- Job: moving upper jaw of a 600 V outdoor cable connector, 200,000 a year.
- Datum: bolt axis; x along the cables; z above the open jaws' midplane.
- A flat 22.5 mm washer on an M8 bolt presses with 11 kN at z 34.5. It stays square while the jaw rocks 16° down at the tap and 11° at the main.
- Main, 17.5 mm, enters sideways at y +14.5; tap, 14.7 mm, endways at y -14.5.
- Blades: 2 mm, x ±9, ends y ±19.8; backs z 24.5, stepping to 28.5 at y ±11 and sloping to 30.5 at ±4.
- Seal: 25.4 x 42.6 mm, z 16.5 to 20.5, tapered 5°; 4.2 mm ribs 2.2 deeper. It is open between x ±6.3, from y 12 out through the tap end. Under it, 5.4 mm ridges at x ±9 run to y ±21.3 and reach down to z 6.
- Lower jaw: 34.6 x 49 mm, rim z -10.5, 6.4 mm forks at x ±17.3 to 19.5; 11.6 mm bolt sleeve up to z 14; posts meet z 16.5 after 15.6 mm. A ledge at z -7, y -22.3 to -24.5, must limit rocked closing.
- Support pins: tops z -4.5, x ±17.3 to 19.6, y -22.2 to -24.3.
- Caps at either end of either channel: flange 25 x 1.2 mm, neck 22 mm, seating at x ±20, stopping at z 18.8.

The washer has to stay square while the jaw tilts, so the crown is an arch of 34.5 mm radius centred on the midplane. The bolt's slot is 9 mm wide and runs from y -12.5 to +13.7, which allows 17° towards the tap and 14.5° towards the main.

Glass-filled polyamide carries the load from the crown to the blade backs, with 4 mm of plastic over their middle. The main side ends in a short lip at z 7.5, 18 mm above the lower rim, so the cable can hook in. The tap side has a skirt down to z -9.5.

Two 6 mm legs reach 6.5 mm past the lower rim when open, so the forks already guide them. Square heels stand on the support pins. A bar with a face sloped 13° lands on the ledge when the jaw is rocked.

Four T-slots, 25.2 x 1.3 mm with 1.4 mm undercuts, take the caps. They run along the bolt, so the injection mould needs no slide.

The model, in build123d:

```python
"""Upper body."""

from functools import cache
from math import radians, sqrt, tan
from build123d import *

DRAFT, EDGE_R, CREASE_R = 0.5, 0.6, 1
LEAN = tan(radians(DRAFT))
CABLE_Y, GROOVE_R, GROOVE_Z = 14.5, 9, 7.3  # grooves for cables to 4/0 AWG, 17.5 over the insulation
CROWN_R, CROWN_X, CROWN_Y, KNEE_X, KNEE_Z = 34.5, 10.5, 20.5, 13, 28
NOTCH_X, NOTCH_Y, NOTCH_Z, NOTCH_LEAN_X, NOTCH_LEAN_Y = 7.2, 14, 27.3, 0.4, 2.2
TRAY_Z, SEAT_X, SEAT_Y, SEAT_Z, SEAT_TAPER = 16.5, 12.7, 21.3, 20.5, 5  # floor, and the seal's seat in it
WELL_X, WELL_Y, ROOF_R = 6, 20, 30.5  # cored room between the blades
UPPER_X, UPPER_Y, SHOULDER_X, SHOULDER_Z = 20, 28.5, 15.3, 20.8
EAR_X, EAR_Z, LIP_Z, SKIRT_Z, SKIRT_END, FLARE_Y = 22.3, 17.7, 7.5, -9.5, 3.5, 25.4
SLOT_W, SLOT_FRONT, SLOT_REAR = 9, 12.5, 13.7  # longer at the rear, for a large main with a small tap
SLIT_X, SLIT_Y, SLIT_W, SLIT_L = 3.5, 15.3, 1.5, 3.4
RAIL_X, RAIL_Z, RAIL_GROOVE = 24.6, 18.8, 2.6
GUIDE_W, GUIDE_T, GUIDE_LIP = 25.2, 1.3, 1.4  # a cap's square T-slot, and its undercut a side
HOOD_X, HOOD_Y = 17.8, 26.9  # room for the lower body
LEG_W, LEG_Z, LEG_R = 6, -17, 2.5  # guide legs
ARCH_X, ARCH_H, LIP_CHAMFER = 14, 2, 0.8  # lead-in of the main side's lip
HEEL_Y, HEEL_Z = 22.8, -4.5  # a square heel at each end of the skirt stands on a support pin
STOP_L, STOP_T, STOP_Y, STOP_Z, STOP_SLOPE, STOP_RIB = 22.6, 2.4, 21.5, 10.8, 13, 1.6  # lands on the lower jaw's ledge
LOWER_Y = 24.5
RIM_Z = 10.5
RIM_WALL = 2.2
BLADE_X, BLADE_T, BLADE_Y, BLADE_R = 9, 2, 19.8, 0.5
WAIST_Y, WAIST_Z, HUMP_Y, HUMP_Z, BACK_Z = 4, 10, 11, 28.5, 24.5
BARB, BARB_Z = 0.4, 27
TEETH, TOOTH_PITCH, TOOTH_H, TOOTH_LAND, BITE_R = 3, 3.4, 4, 0.5, 12
SLOT_MOUTH, BLADE_GRIP = 2.14, 0.03  # the slot grips the blade's ends and wedges its hump, and the barbs bite into it
BITES = [(-CABLE_Y, 9.3), (CABLE_Y, 10)]
GLAND_T = 1
GLAND_DEPTH = 2.5
STANDS, HANGS = (Align.CENTER, Align.MIN), (Align.CENTER, Align.MAX)


def both_sides(half):
    """An outline that is symmetric about its second axis."""
    return [*half, *[(-u, v) for u, v in reversed(half)]]


def skirt_y(z):
    return UPPER_Y - (z - SKIRT_Z) * LEAN


def tooth_tips(place, depth):
    """The tips of one group of teeth, on an arc that cradles the cable."""
    offsets = [(k - (TEETH - 1) / 2) * TOOTH_PITCH for k in range(TEETH)]
    return [(place + u, depth - BITE_R + sqrt(BITE_R**2 - u**2)) for u in offsets]


def blade_outline(plain=False):
    """A blade's corners and their radii: a group of wedge teeth for each cable, a deep waist between them, and a humped back with two barbs.
    The plain outline has neither gullets nor barbs."""
    groups, half = [], BLADE_Y - CABLE_Y
    for place, depth in BITES:
        tips = tooth_tips(place, depth)
        root = tips[0][1] + TOOTH_H
        corners = [(place - half, root, BLADE_R)]
        for (y, z), following in zip(tips, [*tips[1:], None]):
            corners += [(y - TOOTH_LAND / 2, z, 0), (y + TOOTH_LAND / 2, z, 0)]
            if following and not plain:
                corners.append((y + TOOTH_PITCH / 2, (z + following[1]) / 2 + TOOTH_H, BLADE_R))
        groups.append([*corners, (place + half, root, BLADE_R)])
    barb = [] if plain else [(HUMP_Y, BARB_Z - BARB / 2), (HUMP_Y + BARB, BARB_Z), (HUMP_Y, BARB_Z + 2 * BARB)]
    back = both_sides([(BLADE_Y, BACK_Z), (HUMP_Y, BACK_Z), *barb, (HUMP_Y, HUMP_Z), (WAIST_Y, ROOF_R)])
    waist = [(y, WAIST_Z, BLADE_R) for y in (-WAIST_Y, WAIST_Y)]
    return [*groups[0], *waist, *groups[1], *[(y, z, 0 if (abs(y), z) in barb else BLADE_R) for y, z in back]]


@cache
def blade_sketch(plain=False):
    with BuildSketch() as flat:
        Polygon(*[(y, z) for y, z, _ in blade_outline(plain)], align=None)
        for y, z, radius in blade_outline(plain):
            if radius:
                fillet(flat.vertices().sort_by_distance((y, z, 0))[0], radius)
    return flat.sketch


def jaw_back(side, end):
    """The solid back of a jaw: an arched crown with four notches, and the given slopes down its sides and ends."""
    crown_z = sqrt(CROWN_R**2 - CROWN_Y**2)
    with BuildPart() as notches:
        for z, lean_x, lean_y in ((NOTCH_Z, 0, 0), (CROWN_R, NOTCH_LEAN_X, NOTCH_LEAN_Y)):
            with BuildSketch(Plane.XY.offset(z)), Locations((NOTCH_X - lean_x, NOTCH_Y - lean_y)):
                Rectangle(CROWN_X, CROWN_Y, align=Align.MIN)
        loft(ruled=True)
        fillet(notches.edges() - notches.edges().group_by(Axis.Z)[-1], EDGE_R)
        mirror(about=Plane.YZ)
        mirror(about=Plane.XZ)
    with BuildPart() as back:
        with BuildSketch(Plane.YZ) as across:
            with BuildLine():
                ThreePointArc((-CROWN_Y, crown_z), (0, CROWN_R), (CROWN_Y, crown_z))
                Polyline(both_sides([(CROWN_Y, crown_z), *side]))
            make_face()
            fillet(across.vertices().sort_by(Axis.Y)[2:], CREASE_R)
        extrude(amount=UPPER_Y, both=True)
        with BuildSketch(Plane.XZ) as along:
            Polygon(*both_sides([*end[::-1], (KNEE_X, KNEE_Z), (CROWN_X, CROWN_R + 0.5)]), align=None)
            fillet(along.vertices().sort_by(Axis.Y)[2:-2], CREASE_R)
        extrude(amount=2 * UPPER_Y, both=True, mode=Mode.INTERSECT)
        fillet(back.edges().filter_by(Axis.X, reverse=True).filter_by(Axis.Y, reverse=True), EDGE_R)
        add(notches.part, mode=Mode.SUBTRACT)
        fillet(back.edges(Select.NEW), EDGE_R / 2)
    return back.part


def seal_base(gland_t, gland_h):
    """A seal's base with a gland round each blade, or the seat for it."""
    with BuildPart() as base:
        with BuildSketch(Plane.XY.offset(TRAY_Z)):
            RectangleRounded(2 * SEAT_X, 2 * SEAT_Y, CREASE_R)
        extrude(amount=SEAT_Z - TRAY_Z, taper=SEAT_TAPER)
        with BuildSketch(Plane.XY.offset(SEAT_Z)), GridLocations(2 * BLADE_X, 0, 2, 1):
            RectangleRounded(BLADE_T + 2 * gland_t, 2 * (BLADE_Y + gland_t), gland_t)
        extrude(amount=gland_h, taper=DRAFT)
    return base.part


@cache
def jaw_hollow():
    """What both jaws have inside: the seal's seat, the well, two blade slots and the cable grooves."""
    with BuildPart() as well:
        with BuildSketch(Plane.XY.offset(SEAT_Z)):
            RectangleRounded(2 * WELL_X, 2 * WELL_Y, CREASE_R)
        extrude(amount=CROWN_R - SEAT_Z, taper=DRAFT)
        Cylinder(ROOF_R, 2 * SEAT_X, rotation=(0, 90, 0), mode=Mode.INTERSECT)
    with BuildPart() as slots:
        with BuildSketch(Plane.XY.offset(SEAT_Z)), GridLocations(2 * BLADE_X, 0, 2, 1):
            Rectangle(SLOT_MOUTH, 2 * SEAT_Y)
        extrude(amount=CROWN_R - SEAT_Z, taper=DRAFT)
        with BuildSketch(Plane.YZ):
            add(blade_sketch(plain=True))
            offset(amount=-BLADE_GRIP)
        extrude(amount=SEAT_X, both=True, mode=Mode.INTERSECT)
    with BuildPart() as hollow:
        add([seal_base(GLAND_T, GLAND_DEPTH), well.part, slots.part])
        with BuildSketch(Plane.YZ):
            with Locations((-CABLE_Y, GROOVE_Z), (CABLE_Y, GROOVE_Z)):
                Circle(GROOVE_R)
            # the tap's groove spares the front wall
            with Locations(Location((RIM_WALL - LOWER_Y, RIM_Z), -DRAFT)):
                Rectangle(RIM_WALL, 4 * GROOVE_R, align=(Align.MAX, Align.CENTER), mode=Mode.SUBTRACT)
        extrude(amount=2 * UPPER_Y, both=True)
    return hollow.part


def upper_hollow():
    """The room under the upper body."""
    with BuildPart() as hollow:
        with BuildSketch(Plane.XY.offset(LEG_Z)):
            RectangleRounded(2 * HOOD_X, 2 * HOOD_Y, CREASE_R)
        extrude(amount=TRAY_Z - LEG_Z, taper=DRAFT)
        fillet(hollow.edges().group_by(Axis.Z)[-1], EDGE_R)
        add(jaw_hollow())
        # lead-ins for the main cable: a flare in each end wall, a chamfer and an arch in the lip
        with BuildSketch(Plane.YZ):
            Polygon((CABLE_Y, LIP_Z), (FLARE_Y, LIP_Z), (CABLE_Y, LIP_Z + FLARE_Y - CABLE_Y), align=None)
            with Locations((CABLE_Y, LIP_Z)):
                Rectangle(2 * UPPER_Y, GROOVE_R / 2, align=STANDS, mode=Mode.INTERSECT)
            lip_y = skirt_y(LIP_Z) - LIP_CHAMFER
            Polygon((lip_y, LIP_Z), (lip_y + 2 * LIP_CHAMFER, LIP_Z), (lip_y + 2 * LIP_CHAMFER, LIP_Z + 2 * LIP_CHAMFER), align=None)
        extrude(amount=2 * UPPER_Y, both=True)
        with BuildSketch(Plane.XZ.offset(-FLARE_Y)):
            with BuildLine():
                ThreePointArc((-ARCH_X, LIP_Z), (0, LIP_Z + ARCH_H), (ARCH_X, LIP_Z))
                Line((-ARCH_X, LIP_Z), (ARCH_X, LIP_Z))
            make_face()
        extrude(amount=-UPPER_Y)
    return hollow.part


def tap_stop():
    """A bar under the upper body's floor, wider between the seal's ridges and tied to the skirt by three ribs.
    Its face slopes, as it lands only when the jaw is rocked."""
    with BuildPart() as stop:
        with BuildSketch(Plane.XY.offset(TRAY_Z)), Locations((0, -STOP_Y)):
            Rectangle(STOP_L, STOP_T, align=HANGS)
            with GridLocations((STOP_L - STOP_RIB) / 2, 0, 3, 1):
                Rectangle(STOP_RIB, HOOD_Y - STOP_Y, align=HANGS)
        extrude(amount=TRAY_Z - LIP_Z, dir=(0, 0, -1), taper=DRAFT)
        with BuildSketch(Plane.XY.offset(SEAT_Z)), Locations((0, -WELL_Y)):
            Rectangle(2 * (WELL_X - CREASE_R), STOP_T, align=HANGS)
        extrude(amount=SEAT_Z - LIP_Z, dir=(0, 0, -1), taper=DRAFT)
        split(bisect_by=Plane((0, -STOP_Y, STOP_Z), z_dir=(0, tan(radians(STOP_SLOPE)), 1)))
    return stop.part


side = [(skirt_y(EAR_Z), EAR_Z), (skirt_y(LIP_Z), LIP_Z)]
end = [(SHOULDER_X, SHOULDER_Z), (EAR_X - (EAR_Z - LIP_Z) * LEAN, EAR_Z), (EAR_X, LIP_Z)]
ear_y, rail_y = CABLE_Y + GUIDE_W / 2, CABLE_Y - GUIDE_W / 2
lip_x = UPPER_X + GUIDE_T
recess = [(ear_y, UPPER_X), (ear_y, lip_x), (ear_y - GUIDE_LIP, lip_x), (ear_y - GUIDE_LIP, RAIL_X)]
rail = [(rail_y, HOOD_X), (rail_y, lip_x), (rail_y + GUIDE_LIP, lip_x), (rail_y + GUIDE_LIP, RAIL_X), (RAIL_GROOVE / 2, RAIL_X), (RAIL_GROOVE / 2, EAR_X)]
with BuildPart() as body:
    add(jaw_back(side, end))
    # four T-slots for the caps, each between an ear and the grooved rail in the middle of an end
    with BuildSketch(Plane.XY.offset(LIP_Z)), PolarLocations(0, 2, start_angle=90):
        Polygon(*both_sides(recess), align=None)
    extrude(amount=SHOULDER_Z - LIP_Z, taper=-DRAFT, mode=Mode.SUBTRACT)
    with BuildSketch(Plane.XY.offset(LIP_Z)), PolarLocations(0, 2, start_angle=90):
        Polygon(*both_sides(rail), align=None)
    extrude(amount=RAIL_Z - LIP_Z, taper=DRAFT)
    # skirt over the tap side
    for z in (LIP_Z, SKIRT_Z):
        with BuildSketch(Plane.XY.offset(z)), Locations((0, -skirt_y(z))):
            Rectangle(2 * (UPPER_X - (LIP_Z - z) * LEAN), SKIRT_END, align=STANDS)
    loft(ruled=True)
    # two blocks, of which the hollow leaves a heel and a leg at each end
    with BuildSketch(Plane.XY.offset(LIP_Z)), Locations((0, -HEEL_Y)):
        Rectangle(2 * UPPER_X, HOOD_Y - HEEL_Y, align=HANGS)
    extrude(amount=LIP_Z - HEEL_Z, dir=(0, 0, -1), taper=DRAFT)
    with BuildSketch(Plane.XY.offset(LIP_Z)):
        Rectangle(2 * UPPER_X, LEG_W)
    extrude(amount=LIP_Z - LEG_Z, dir=(0, 0, -1), taper=DRAFT)
    fillet(body.edges().filter_by(Axis.X).group_by(Axis.Z)[0], LEG_R)
    add(upper_hollow(), mode=Mode.SUBTRACT)
    add(tap_stop())
    # the bolt's slot, long enough for the jaw to rock, and two slits in front of it
    with BuildSketch(Plane.XY.offset(SEAT_Z)):
        with Locations((0, (SLOT_REAR - SLOT_FRONT) / 2)):
            SlotOverall(SLOT_FRONT + SLOT_REAR, SLOT_W, rotation=90)
        with Locations((-SLIT_X, -SLIT_Y), (SLIT_X, -SLIT_Y)):
            Rectangle(SLIT_W, SLIT_L)
    extrude(amount=CROWN_R - SEAT_Z, taper=-DRAFT, mode=Mode.SUBTRACT)

result = body.part
```
